A pink ring decorates the outside of each ankle on a white toy robot. It sits in a round groove, 18.6 mm outside and 12.4 mm inside diameter and 0.9 mm deep, in the flat face of an ABS hub, should stand out visibly without a sharp edge, and must not come off in a child's fingers; nothing passes in front of it, and the yearly need is 200,000.

Moulding the ring in pink ABS gives a clean colour edge without paint, and ABS can be solvent-cemented to the ABS hub, so there is no clip for a child to work loose.

The bore is 12.52 mm, 0.06 mm a side over the groove's inner wall, which centres the ring. Outside it measures 18.4 mm and leaves an even 0.1 mm gap. At 1.4 mm high it stands 0.5 mm proud: enough to catch the light, too little to get a fingernail under. The outer top edge is rounded by 0.4 mm and the inner one by 0.3 mm.

The section is a plain rectangle below those edges, so it leaves a simple two-part mould. The gate goes on the outer edge near the base, where the groove hides its mark. It is trimmed flush, since a stub of more than the 0.1 mm gap would keep the ring out of its groove.

CAD program (CadQuery, mm):

```python
"""Ankle ring."""

import cadquery as cq

SLIP = 0.06                     # clearance a side between the bore and the groove's inner wall
ANKLE_RING = (18.4, 12.4)


def hub_ring(outer, inner):
    return (
        cq.Workplane("XY")
        .circle(outer / 2)
        .circle(inner / 2 + SLIP)
        .extrude(1.4)
        .faces(">Z").edges(cq.selectors.RadiusNthSelector(-1)).fillet(0.4)
        .faces(">Z").edges(cq.selectors.RadiusNthSelector(0)).fillet(0.3)
    )


result = hub_ring(*ANKLE_RING)
```
